We need the motor pinion for the turning base of a robot arm. It drives a spur gear of module 2, 20° pressure angle and 82 teeth at a centre distance of 107 mm; a 36.75:1 reducer follows that gear. Measured from the motor shaft's shoulder, the gear's 18 mm face lies from 32 to 50. The shaft is 22 in diameter with a 6 mm key, ends 51 past the shoulder, and has an M8 thread in its end.

Motor and pinion are lifted in and out together through a 60 mm bore. The torque peaks at 12 N m in both directions, at up to 3,010 rpm, in grease. Plan for 200 a year and a life of constant reversing.

A centre distance of 107 with 82 teeth leaves 2 × 107 / 2 − 82 = 25 teeth. The tip diameter is 54, which passes the 60 bore with 3 all round.

The tooth force is 12 / 0.025 = 480 N, and the root stress about 480 / (18 × 2 × 0.34) ≈ 39 MPa. Strength isn't the question; wear and noise at 3,000 rpm are. The pinion is therefore 16MnCr5, hobbed, case-hardened, and ground in the bore and on the flanks.

The teeth are 22 wide and overlap the gear by 2 at each end. Behind them a hub of 36 runs back to the shoulder. It lies below the 45 root diameter, so the hob runs out freely, and still has 4.2 over the keyway. The whole is 52 long, 1 more than the shaft, so a washer under the end screw clamps the pinion and not the shaft.

The part in CadQuery (millimetres):

```python
"""J1 pinion, for the arm's turning base. z = 0 is the toothed end; the hub's end, at z = 52, meets the motor shaft's shoulder."""

import math
import cadquery as cq

KEYS = {14: (5, 9.3), 19: (6, 12.3), 22: (6, 13.8)}  # DIN 6885, by shaft: width, and the hub's keyway from the axis
LEAD_IN = 0.5


def polar(r, angle):
    return r * math.cos(math.radians(angle)), r * math.sin(math.radians(angle))


SERVO_1500_SHAFT = 22  # the motor that carries this pinion
MODULE = 2
PRESSURE_ANGLE = 20
BACKLASH = 0.1
J1_PINION_TEETH = 25
J1_PINION_W = 22
J1_PINION_L = 52
J1_PINION_HUB = 36


def keyway(shaft, length):
    width, to = KEYS[shaft]
    return cq.Workplane("XY").box(to, width, length, centered=(False, True, False))


def involute(teeth):
    """The outline of a gear, with a tooth on +X."""
    angle = math.radians(PRESSURE_ANGLE)
    r = MODULE * teeth / 2
    base, tip, root = r * math.cos(angle), r + MODULE, r - 1.25 * MODULE
    inv = lambda a: math.tan(a) - a
    half = lambda q: math.degrees((math.pi * MODULE / 2 - BACKLASH) / (2 * r) + inv(angle) - inv(math.acos(min(base / q, 1))))
    radii = [root, *(max(base, root) + (tip - max(base, root)) * k / 4 for k in range(1, 5))]
    step = 360 / teeth
    outline = cq.Workplane("XY").moveTo(*polar(root, -half(root)))
    for k in range(teeth):
        mid = 360 * k / teeth
        rise = [polar(q, mid - half(q)) for q in radii]
        fall = [polar(q, mid + half(q)) for q in reversed(radii)]
        outline = (
            outline.spline(rise[1:], includeCurrent=True)
            .threePointArc(polar(tip, mid), fall[0])
            .spline(fall[1:], includeCurrent=True)
            .threePointArc(polar(root, mid + step / 2), polar(root, mid + step - half(root)))
        )
    return outline.close()


hub = cq.Workplane("XY").circle(J1_PINION_HUB / 2).extrude(J1_PINION_L)

pinion = (
    involute(J1_PINION_TEETH)
    .extrude(J1_PINION_W)
    .union(hub)
    .faces(">Z")
    .workplane()
    .hole(SERVO_1500_SHAFT)
    .faces(">Z")
    .edges(cq.selectors.RadiusNthSelector(0))
    .chamfer(LEAD_IN)
    .cut(keyway(SERVO_1500_SHAFT, J1_PINION_L))
)

result = pinion
```
